Four small wheels carry the toes of a shuffling toy robot, two on each axle, at about 160 rpm on smooth tables and floors; one may briefly carry the whole toy, 2.3 N. The axle's centre is 5 mm above the floor, and from the foot's middle its knurled 2.0 mm end runs from a shoulder at 8.2 mm to 11.6 mm, next to a steel lug whose outer face is at 8.0 mm. Each wheel is set down beyond the axle's end, in a sole opening that stops at 15.2 mm, and is then pushed inward, 800,000 times a year.

The axle height fixes the diameter at 10 mm. Acetal slides and wears well on hard floors, and moulding gives a round tread with no further work. The tread lies wholly in one half of the mould, so no seam crosses it.

The hub is 3.4 mm long and uses the axle's whole seat, yet fits the 3.6 mm between the axle's end and the edge of the opening. Its bore is 1.92 mm, 0.08 mm under the seat, and grips on the knurl. The first 0.4 mm flares, so the wheel starts straight by hand. It is pressed up to the shoulder, which leaves 0.2 mm to the lug.

The tread is 2.8 mm wide. Between rim and hub the wheel is recessed to a 1.2 mm web on the outer side. This keeps the sections thin and even, so they cool without pulling the tread out of round.

The part in build123d (millimetres):

```python
"""Toe wheel. z = 0 is its inner face, which meets the axle's shoulder 8.2 mm from the foot's middle; z runs outward along the axle."""

from build123d import *

SEAT_D = 2
PRESS, BORE_LEAD, BORE_LEAD_L = 0.08, 0.1, 0.4  # a moulded bore is so much under its knurled seat, and flared at its mouth
WHEEL_D = 10
WHEEL_W = 2.8
WHEEL_HUB_D = 4.6
WHEEL_HUB_L = 3.4


def turned(*points):
    """A solid of revolution about Z from (diameter, z) corners."""
    with BuildPart() as part:
        with BuildSketch(Plane.XZ):
            with BuildLine():
                Polyline([(d / 2, z) for d, z in points], close=True)
            make_face()
        revolve(axis=Axis.Z)
    return part.part


def press_bore(seat, mouth, end):
    """The core of a moulded bore that is pressed on a seat of that size, flared at z = mouth."""
    d, lead = seat - PRESS, mouth + (BORE_LEAD_L if end > mouth else -BORE_LEAD_L)
    return turned((0, mouth), (d + 2 * BORE_LEAD, mouth), (d, lead), (d, end), (0, end))


def wheel(*corners):
    with BuildPart() as part:
        add(turned((0, 0), *corners, (0, WHEEL_HUB_L)))
        add(press_bore(SEAT_D, 0, WHEEL_HUB_L), mode=Mode.SUBTRACT)
    return part.part


rim, web = WHEEL_D - 2, 1.2

result = wheel((WHEEL_D, 0), (WHEEL_D, WHEEL_W), (rim, WHEEL_W), (rim - 0.1, web), (WHEEL_HUB_D + 0.1, web), (WHEEL_HUB_D, WHEEL_HUB_L))
```
